Each drive wheel of a 225 kg robot hangs on a swinging steel plate. This part is the plate's pivot.

Requirements, measured outward from the chassis wall:
1. It turns about 10 degrees in all on a fixed 16 mm pin, between the wall at 0 and an ear at 53.6.
2. Two bought flanged plain bushes run on the pin: 18 outside, 16 long, flanges 24 by 1. Leave 0.3 mm of play at each end.
3. The plate lies from 2 to 12 and has a 28.2 mm hole. The part must stay square in it for life.
4. Worst load, with the parked robot on one wheel: 1.2 kN across the pin and a tilting moment of 70 N m.
5. Indoor use, no greasing. 240 a year.

Length follows from the gap: 53.6 less two flanges and two plays is 51 mm. I use all of it, since the tilting moment wants the bushes far apart. Their middles stand 35 mm apart, so the moment puts 70 / 0.035 = 2,000 N on each. With half of the 1.2 kN added, the worse one carries 2.6 kN, or 2,600 / (16 x 16) = 10 MPa, which is light for a lined plain bush.

The part is turned from S235 bar, which welds well to the plate. A 28 mm spigot, 10.7 mm long, enters the plate's hole, and the step to 32 mm seats against the plate's face. That sets it square before a fillet weld on the same side.

One 18 mm bore runs right through and takes both bushes. It is drilled and reamed after welding, because the weld's heat would pull a finished bore out of line.

Both mouths of the bore have a chamfer of 1.2 mm at 45 degrees, cut after reaming. A flanged bush has a radius of up to 1 mm under its flange, and a sharp mouth would hold the flange off the hub's end and use up the 0.3 mm of play. The chamfer leaves the 24 mm flange a seat 1.8 mm wide. It also leaves 14.8 mm of each bush backed by the bore, with the middles of these lengths 33.8 mm apart. The worse bush then carries 70 / 0.0338 + 600 = 2,670 N, or 2,670 / (16 x 14.8) = 11 MPa, which is still light.

The part in FreeCAD (millimetres):

```python
"""Rocker hub: the pivot of the swinging plate. z = 0 is its inner end, 1.3 mm out from the chassis wall; z points outward."""

import FreeCAD as App
import Part
from FreeCAD import Vector

WALL_X = 238
ROCKER_X = 240
ROCKER_T = 10
BUSH_D = 18
BUSH_FLANGE = (24, 1)
BUSH_CHAMFER = 1.2  # clears the radius under a bush's flange
END_PLAY = 0.3
HUB_D, HUB_SPIGOT, HUB_L = 32, 28, 51
HUB_X = WALL_X + END_PLAY + BUSH_FLANGE[1]


def turned(outline):
    """A solid of revolution about z from (diameter, z) points."""
    points = [Vector(d / 2, 0, z) for d, z in outline]
    profile = Part.Face(Part.makePolygon(points + points[:1]))
    return profile.revolve(Vector(0, 0, 0), Vector(0, 0, 1), 360)


HUB_STEP = ROCKER_X + ROCKER_T - HUB_X
ROCKER_HUB = [(0, 0), (HUB_SPIGOT - 1, 0), (HUB_SPIGOT, 0.5), (HUB_SPIGOT, HUB_STEP), (HUB_D, HUB_STEP), (HUB_D, HUB_L - 1), (HUB_D - 2, HUB_L), (0, HUB_L)]

# a bush at each end bears the wheel's overhang
hub = turned(ROCKER_HUB)
hub = hub.cut(Part.makeCylinder(BUSH_D / 2, HUB_L + 2, Vector(0, 0, -1)))
mouths = [e for e in hub.Edges if isinstance(e.Curve, Part.Circle) and abs(e.Curve.Radius - BUSH_D / 2) < 1e-6]
hub = hub.makeChamfer(BUSH_CHAMFER, mouths)  # both mouths of the bore

result = hub
Part.show(result)
```
